- Lets an M6 screw clamp a crossmember against a hollow aluminium rail without crushing the rail.
- The rail is 40 thick. Its hole may be 10 across at most, or it breaks into the slots.
- Outside: a button head 10.5 across, which must bear fully. Up to 3 mm may stand proud of the rail there.
- Inside: the crossmember's flat end, aluminium 6063-T6, with solid metal for 5 mm round the screw's axis.
- Clamping force: 5 kN.
- Goes in from outside and must stop at the right depth by itself.
- Outdoors, wet. 400 a year.

The screw's 5 kN has to travel down a tube as long as the rail is thick, so the shank is 40 long. It is 9.7 outside with a 6.2 bore, which clears the M6. The rail's designer is asked for a 9.8 hole to suit, 0.2 under the most that the slots allow.

The tightest place is the inner end, where a 0.3 chamfer leaves a ring from 6.2 to 9.1: 35 mm², so 5,000 / 35 = 143 MPa. 6061-T6 bears that. The crossmember's end takes the same pressure, and its 6063-T6 is only sure to stand 170 MPa before it yields, so that end sets the shank's size. A shank of 8.9 with the same chamfer would leave a ring from 6.2 to 8.3: 24 mm² and 209 MPa, which is 39 MPa too much.

A shank of 9.7 can't seat a 10.5 head fully, so the outer end has a collar, 12 across and 1.5 high. It also stops the sleeve against the rail's face, which brings the far end flush. The collar makes this a turned piece: shank, bore and parting from bar in one chucking, then the collar is faced.

CAD program (build123d, mm):

```python
"""Cross sleeve."""

from build123d import *

MODULE = 40
CROSS_SLEEVE = (9.7, 6.2, 9.8)  # outside, bore, the rail's hole
CROSS_COLLAR = (12, 1.5)


def outline(points, plane=Plane.XY):
    """A face through (u, v) or (u, v, corner radius)."""
    with BuildSketch(plane) as sketch:
        with BuildLine():
            Polyline(*[p[:2] for p in points], close=True)
        make_face()
        for u, v, radius in (p for p in points if len(p) > 2):
            fillet(sketch.vertices().sort_by_distance((u, v, 0))[0], radius)
    return sketch.sketch


def chamfered(points):
    """A turned section through (r, z) or (r, z, chamfer)."""
    section = []
    for before, p, after in zip(points[-1:] + points, points, points[1:] + points[:1]):
        ends = [Vector(p[:2]) + (Vector(q[:2]) - Vector(p[:2])).normalized() * p[2] for q in (before, after)] if len(p) > 2 else [Vector(p)]
        section += [(round(v.X, 3), round(v.Y, 3)) for v in ends]
    return section


def sleeve_section(sleeve, length, collar=None):
    """The shank ends flush with the rail's far face; z = 0 is the face that it goes in from, and a collar stands proud of that."""
    outside, bore = sleeve[0] / 2, sleeve[1] / 2
    head = [(outside, 0), (collar[0] / 2, 0), (collar[0] / 2, collar[1], 0.3), (bore, collar[1])] if collar else [(outside, 0, 0.3), (bore, 0)]
    return chamfered([(bore, -length), (outside, -length, 0.3), *head])


COLLAR_SLEEVE = sleeve_section(CROSS_SLEEVE, MODULE, CROSS_COLLAR)
section = COLLAR_SLEEVE

with BuildPart() as piece:
    revolve(outline(section, Plane.XZ), Axis.Z)

result = piece.part
```
